- Passes string vibration to a 2.5 mm cedar soundboard and guides twelve strings on to a tailpiece.
- Datum: middle of its footprint, on the soundboard.
- Toward the neck: strings run to a fret 285 mm away, 7 mm high.
- Saddle: a separate strip 2.47 mm thick and 76 mm long, its middle 8.5 mm toward the neck, its top 9.8 mm high. It must lift out for filing.
- Toward the tail: strings come off a lip 100 mm away, 4 mm high.
- Spacing: six pairs at 11.2 mm, 2.7 mm within a pair; strings up to 0.85 mm thick.
- Two plastic trims, 76 x 4 x 0.8 mm, protect the upper edges behind the saddle.
- Load: 90 N a string, steady, for years.
- Mass here costs loudness.

The strings leave the saddle about 6.5 mm higher than they enter at the rear, so 1,080 N tips the bridge forward with about 7 N m. A foot 170 x 28 mm spreads this to 7,020 / (170 x 28² / 6) = 0.32 N/mm² of peel at its rear edge.

It is rosewood, routed and then drilled in a jig. Only the middle 76 mm is tall. The wings are 3.5 mm high at their crown and thin toward their edges, which saves mass.

The saddle's slot is 2.5 mm wide, runs right through and leaves 3 mm of wood below. The strip sits 4 mm deep in it and lifts out.

The string holes are 1.3 mm and rise 10 degrees toward the saddle. Each string then bends about 10 degrees at the rear and 13 to 16 at the front; level holes would put the whole bend on the front edge. There, 2.4 mm of wood is left between the hole and the trim's recess.

The part in CadQuery (millimetres):

```python
"""Bridge."""

import cadquery as cq

SCALE, SET_BACK, ZERO_FRET = 275, 1.5, 387
BRIDGE_Y, BRIDGE_L, BRIDGE_W, TIE_L, TIE_H, SEAT_H, SEAT_BEVEL = 102, 170, 28, 76, 9.5, 7, 2.5
WING_H, WING_R, WING_COVE, WING_BEVEL, WING_END_H = 3.5, 40, 3, 5, 1.2
VALLEY_Y, VALLEY_W, VALLEY_H, TRIM_W, TRIM_T = 1.5, 5, 4.5, 4, 0.8
SADDLE_T = 2.5
SADDLE_FLOOR = 3
STRING_HOLE_D, STRING_HOLE_H, STRING_HOLE_RISE = 1.3, 5.6, 10  # at the valley; the holes rise, so that both ends share the string's bend
PAIR = 2.7
BRIDGE_PITCH = 11.2
SADDLE_Y = ZERO_FRET - SCALE - SET_BACK
TIE_FRONT = VALLEY_Y - VALLEY_W / 2
TRIM_Y = [(TRIM_W - BRIDGE_W) / 2, TIE_FRONT - TRIM_W / 2]


def courses(pitch):
    return [pitch * (n - 2.5) + way * PAIR / 2 for n in range(6) for way in (-1, 1)]


front, ramp = BRIDGE_W / 2, VALLEY_Y + VALLEY_W / 2
half = (
    cq.Workplane("YZ")
    .polyline([(-front, 0), (front, 0), (front, SEAT_H - SEAT_BEVEL), (front - SEAT_BEVEL, SEAT_H), (ramp + SEAT_H - VALLEY_H, SEAT_H),
               (ramp, VALLEY_H), (TIE_FRONT, VALLEY_H), (TIE_FRONT, TIE_H), (-front, TIE_H)])
    .close()
    .extrude(BRIDGE_L / 2)
)
wing = (
    cq.Workplane("XZ")
    .moveTo(TIE_L / 2 + WING_COVE, WING_H)
    .lineTo(BRIDGE_L, WING_H)
    .lineTo(BRIDGE_L, BRIDGE_W)
    .lineTo(TIE_L / 2, BRIDGE_W)
    .lineTo(TIE_L / 2, WING_H + WING_COVE)
    .tangentArcPoint((TIE_L / 2 + WING_COVE, WING_H), relative=False)
    .close()
    .revolve(360, (0, WING_H - WING_R, 0), (1, WING_H - WING_R, 0))
)
wing_end = (
    cq.Workplane("XZ")
    .polyline([(BRIDGE_L / 2, WING_END_H), (BRIDGE_L / 2, 2 * WING_H - WING_END_H),
               (BRIDGE_L / 2 - 2 * WING_BEVEL, 2 * WING_H - WING_END_H)])
    .close()
    .extrude(BRIDGE_W, both=True)
)
bridge = half.cut(wing).cut(wing_end).mirror("YZ", union=True)

saddle_slot = (
    cq.Workplane("XY", origin=(0, SADDLE_Y - BRIDGE_Y, SADDLE_FLOOR))
    .box(BRIDGE_L, SADDLE_T, TIE_H, centered=(True, True, False))
)
trim = (
    cq.Workplane("XY", origin=(0, 0, TIE_H))
    .pushPoints([(0, y) for y in TRIM_Y])
    .box(BRIDGE_L, TRIM_W, 2 * TRIM_T)
)
string_holes = (
    cq.Workplane("XZ", origin=(0, TIE_FRONT, STRING_HOLE_H))
    .transformed(rotate=(STRING_HOLE_RISE, 0, 0))
    .workplane(offset=-1)
    .pushPoints([(x, 0) for x in courses(BRIDGE_PITCH)])
    .circle(STRING_HOLE_D / 2)
    .extrude(BRIDGE_W)
)

result = bridge.cut(saddle_slot).cut(trim).cut(string_holes)
```
